The shin links a robot's knee servo to the U frame that holds its ankle. Measure from the knee axis, which lies along x; y forward, z up, in mm.

The servo hangs tail down. Its two flanges have their outer faces at x ±14.75 and end at z -38.6. M2.5 nuts sit behind holes at y ±8.5, z -35.8. Raised covers outside the flanges end at z -32.3.

The U frame's flat top is at z -92, 37 wide and 26 deep. It has four M2 nuts on a 16 circle, on the x and y axes.

Stall torque at the knee is 2.5 N·m, bending the shin fore and aft. The part works in a dry laboratory, and two are needed a year.

Between servo and frame there are 53 mm to bridge, with a bending load. A thin tube does that with little mass: 35 × 30 mm at the top, 30 × 26 mm at the foot, with 2.6 mm walls, printed in resin. A tapered window in each face lightens it. At the widest part of the front window, two strips of 6.9 × 2.6 mm remain in each face. Stall torque puts 2500 / 26.8 = 93 N on them, which is 2.6 MPa.

Two lugs reach up over the servo's flanges with 0.2 mm of play in all and a lead-in, and stop just under its covers. The screws have to close that play, so slits beside each lug run 8 mm down into the tube. The lug then bends over about 11 mm instead of straining a stiff corner.

The 3.5 mm floor takes four M2 screws, put in through the open top before the servo goes on. It has an 8 mm hole in its middle.

The model, in FreeCAD:

```python
"""Shin. A tapered tube with a V window in each face; lugs for the knee servo above, a floor for the ankle yoke below."""

import math
import FreeCAD as App
import Part
from FreeCAD import Vector

MX_FLANGE = 14.75
MX_BODY = 12
MX_END_X = 8.5
MX_END_Y = -35.8
HORN_PCD = 16
NAVE_D = 8
M2_HOLE = 2.2
M25_HOLE = 2.7
PLAY = 0.2
LEAD_IN = 0.5
MX_STRADDLE = MX_FLANGE + PLAY / 2
ARM_IN = 20
CROSS = range(0, 360, 90)
SHIN_TOP, SHIN_FOOT, SHIN_WALL, SHIN_FLOOR = 39, 92, 2.6, 3.5
SHIN_UPPER, SHIN_LOWER = (35, 30, 3), (30, 26, 8)  # width, depth, corner
SHIN_WINDOW = ((47, 20.4), (85, 8.4))
SHIN_SIDE_WINDOW = ((56, 12), (82, 6))
LUG_HALF, LUG_TOP = 11.8, 32.7
LUG_FREE, LUG_SLIT = 8, 1.2
X, Y = Vector(1, 0, 0), Vector(0, 1, 0)
BOTH = (-1, 1)


def outline(points, r=0):
    """A wire through the points, with its corners rounded."""
    corners = [Vector(*p) for p in points]
    if not r:
        return Part.makePolygon(corners + corners[:1])
    arcs = []
    for i, p in enumerate(corners):
        u = (corners[i - 1] - p).normalize()
        v = (corners[(i + 1) % len(corners)] - p).normalize()
        half = u.getAngle(v) / 2
        reach = r / math.tan(half)
        middle = p + (u + v).normalize() * (r / math.sin(half) - r)
        arcs.append((p + u * reach, middle, p + v * reach))
    edges = []
    for i, (start, middle, end) in enumerate(arcs):
        edges.append(Part.Arc(start, middle, end).toShape())
        edges.append(Part.LineSegment(end, arcs[(i + 1) % len(arcs)][0]).toShape())
    return Part.Wire(edges)


def slot(x, y, length, width):
    """An upright slot, centred on (x, y)."""
    r = width / 2
    low, high = y - length / 2 + r, y + length / 2 - r
    a, b = Vector(x + r, low, 0), Vector(x + r, high, 0)
    c, d = Vector(x - r, high, 0), Vector(x - r, low, 0)
    return Part.Wire([
        Part.LineSegment(a, b).toShape(),
        Part.Arc(b, Vector(x, high + r, 0), c).toShape(),
        Part.LineSegment(c, d).toShape(),
        Part.Arc(d, Vector(x, low - r, 0), a).toShape(),
    ])


def mirrored(points):
    """The right half of an outline, closed by its mirror image."""
    return [*points, *[(-x, y) for x, y in reversed(points)]]


def prism(wire, axis, a, b):
    """Extrudes an outline from a to b along an axis; it lies in (y, z) or (x, z)."""
    turn, way = {
        "x": (App.Rotation(Vector(1, 1, 1), 120), X),
        "y": (App.Rotation(X, 90), Y),
    }[axis]
    face = Part.Face(wire).transformed(App.Placement(way * a, turn).toMatrix())
    return face.extrude(way * (b - a))


def ring(angles):
    """Places on the 16 circle of the U frame's nuts."""
    return [(HORN_PCD / 2 * math.cos(math.radians(a)), HORN_PCD / 2 * math.sin(math.radians(a))) for a in angles]


def shin_section(depth, wall=0):
    part = (depth - SHIN_TOP) / (SHIN_FOOT - SHIN_TOP)
    w, d, r = (a + (b - a) * part for a, b in zip(SHIN_UPPER, SHIN_LOWER))
    x, y = w / 2 - wall, d / 2 - wall
    return outline([(-x, -y, -depth), (x, -y, -depth), (x, y, -depth), (-x, y, -depth)], max(r - wall, 1))


floor, outside = SHIN_FOOT - SHIN_FLOOR, SHIN_UPPER[0] / 2
lug = mirrored([(LUG_HALF, -SHIN_TOP), (LUG_HALF, -LUG_TOP - 1.5), (LUG_HALF - 1.5, -LUG_TOP)])

shin = Part.makeLoft([shin_section(SHIN_TOP), shin_section(SHIN_FOOT)], True, True)
shin = shin.cut(Part.makeLoft([shin_section(SHIN_TOP, SHIN_WALL), shin_section(floor, SHIN_WALL)], True, True))
for axis, window in (("y", SHIN_WINDOW), ("x", SHIN_SIDE_WINDOW)):
    shin = shin.cut(prism(outline(mirrored([(w / 2, -depth) for depth, w in window]), 0.8), axis, -ARM_IN, ARM_IN))
for x in BOTH:
    shin = shin.fuse(prism(outline(lug), "x", x * MX_STRADDLE, x * outside)).removeSplitter()
    mouth = [(MX_STRADDLE, -LUG_TOP), (MX_STRADDLE + LEAD_IN, -LUG_TOP), (MX_STRADDLE, -LUG_TOP - LEAD_IN)]
    shin = shin.cut(prism(outline([(x * a, b) for a, b in mouth]), "y", -LUG_HALF, LUG_HALF))
# Two slits in each side free the lug, so that it springs over a long way as its screws take up the play
for x in BOTH:
    for y in BOTH:
        slit = slot(y * (LUG_HALF + LUG_SLIT / 2), -SHIN_TOP, 2 * LUG_FREE, LUG_SLIT)
        shin = shin.cut(prism(slit, "x", x * MX_BODY, x * outside))
for y in BOTH:
    shin = shin.cut(Part.makeCylinder(M25_HOLE / 2, 2 * outside, Vector(-outside, y * MX_END_X, MX_END_Y), X))
for x, y in ring(CROSS):
    shin = shin.cut(Part.makeCylinder(M2_HOLE / 2, SHIN_FLOOR, Vector(x, y, -SHIN_FOOT)))
shin = shin.cut(Part.makeCylinder(NAVE_D / 2, SHIN_FLOOR, Vector(0, 0, -SHIN_FOOT)))

result = shin.removeSplitter()
Part.show(result)
```
